- Driving half of an overload release between a servo's shaft and its steering arm.
- Datum: the hub's underside, 0.4 mm above the round boss on the servo's roof.
- Shaft: steel, 4.8 mm spline with 20 teeth, top at z 3.4 mm; a Ø3 mm sleeve continues upwards on the axis.
- Arm: nylon, underside z 2.45 mm, free to turn and lift. Its bore, Ø6.4 mm up to z 4.35, takes the hub's neck. It has two opposite roof-shaped notches between Ø6.3 and Ø8.9 mm, peak at z 6.3, flanks falling 1.6 mm per 25°, upright ends 48° from the peak.
- Spring pocket in the arm: Ø6.5 mm, down to z 5.1.
- The spring presses the arm down with 32 N, 52 N at full lift.
- Wanted: release near 0.21 N m, 25° each way, then a firm stop; self-centring.
- Runs dry, open to grit, −5 to 50 °C. One per servo, 100,000 a year.

Two cams sit in the arm's notches and match their flanks, so they bear on the whole face at any lift. At the 3.7 mm mean radius the slope is about 45°. Acetal on nylon, dry, has a friction of about 0.2, or 11°, so the spring can push the arm back to centre. Grease would only collect grit.

Each cam reaches 23° either side of its peak. The notches reach 48°, so after 25° the upright sides meet and stop the arm before it can jump.

Above the neck the cams stand clear of the spring, outside a 6.6 mm circle. A flange 9.2 mm across and 1.2 mm thick ties their feet together.

The splined socket is 0.02 mm tight and 3.4 mm deep, a light press that takes up play on the shaft. A 3.2 mm hole in its roof passes the sleeve. It is moulded in one shot on a splined core.

The model, in build123d:

```python
"""Saver hub. Its origin is the middle of its underside; the constants ending in _Z and _TOP are heights over the servo's underside, HUB_Z being the hub's own."""

import math
from build123d import *

UP = (Align.CENTER, Align.CENTER, Align.MIN)
ROOT_R = 0.3
EDGE_R = 0.3
SHAFT_D = 4.8
SHAFT_TOP = 33.7
SPLINE_TEETH = 20
SPLINE_ROOT = 4.3
SPLINE_GRIP = 0.02
HUB_Z = 30.3
HUB_D = 6.5
HUB_NECK_D = 6.2
HUB_TOP = 34.5
RIM_Z, RIM_D, RIM_T = 31.4, 9.2, 1.2
SLEEVE_D = 3
CAM_Z, CAM_TOP, CAM_IN, CAM_D = RIM_Z + RIM_T, 36.5, 6.6, 8.4
SAVER_TURN = 25
CAM_LIFT = 1.6
CAM_HALF = 23
CAM_TIP = 3


def polar(radius, angle):
    return radius * math.cos(math.radians(angle)), radius * math.sin(math.radians(angle))


def level(z):
    return Plane.XY.offset(z)


def rims(builder, z):
    """The full circles of a piece at that height."""
    return [e for e in builder.edges().filter_by(GeomType.CIRCLE) if e.is_closed and abs(e.arc_center.Z - z) < 0.01]


def serration(play=0):
    """The output spline: 4.8 mm, 20 teeth."""
    step = 360 / SPLINE_TEETH
    corners = [(SHAFT_D, -0.12), (SHAFT_D, 0.12), (SPLINE_ROOT, 0.4), (SPLINE_ROOT, 0.6)]
    with BuildSketch() as spline:
        Polygon(*(polar((d + play) / 2, (k + share) * step) for k in range(SPLINE_TEETH) for d, share in corners), align=None)
    return spline.sketch


def cams(origin, half, tip, inner_d, outer_d):
    """Two roof-shaped cams on the x axis, for a piece whose origin is at that height. Their flanks are helical, so that they bear
    on their whole face at any lift; their upright sides are the saver's stops."""
    flank_z = lambda angle: CAM_TOP - origin - (angle - CAM_TIP) * CAM_LIFT / SAVER_TURN
    wedge = lambda side, angle: [polar(side * r, way * angle) for r, way in ((inner_d / 3, -1), (outer_d, -1), (outer_d, 1), (inner_d / 3, 1))]
    with BuildPart() as pair:
        for side in (-1, 1):
            with BuildSketch(level(CAM_Z - origin)):
                Polygon(*wedge(side, half), align=None)
            extrude(amount=flank_z(half) - CAM_Z + origin)
            for angle in (half + (tip - half) * k / 4 for k in range(5)):
                with BuildSketch(level(flank_z(angle))):
                    Polygon(*wedge(side, angle), align=None)
            loft()
        Cylinder(outer_d / 2, 2 * CAM_TOP, mode=Mode.INTERSECT)
        Cylinder(inner_d / 2, 2 * CAM_TOP, mode=Mode.SUBTRACT)
    return pair.part


with BuildPart() as hub:
    Cylinder(HUB_D / 2, RIM_Z - HUB_Z, align=UP)
    with Locations((0, 0, RIM_Z - HUB_Z)):
        Cylinder(RIM_D / 2, RIM_T, align=UP)
    fillet(rims(hub, CAM_Z - HUB_Z), EDGE_R)
    fillet(min(rims(hub, RIM_Z - HUB_Z), key=lambda e: e.radius), ROOT_R)
    # cams, which stand clear of the spring above the neck; splined socket, and the way for the guide sleeve
    Cylinder(HUB_NECK_D / 2, HUB_TOP - HUB_Z, align=UP)
    add(cams(HUB_Z, CAM_HALF, CAM_TIP, HUB_NECK_D - 1, CAM_D))
    with Locations((0, 0, HUB_TOP - HUB_Z)):
        Cylinder(CAM_IN / 2, CAM_TOP - HUB_TOP, align=UP, mode=Mode.SUBTRACT)
    extrude(serration(-SPLINE_GRIP), SHAFT_TOP - HUB_Z, mode=Mode.SUBTRACT)
    Hole(SLEEVE_D / 2 + 0.1)

result = hub.part
```
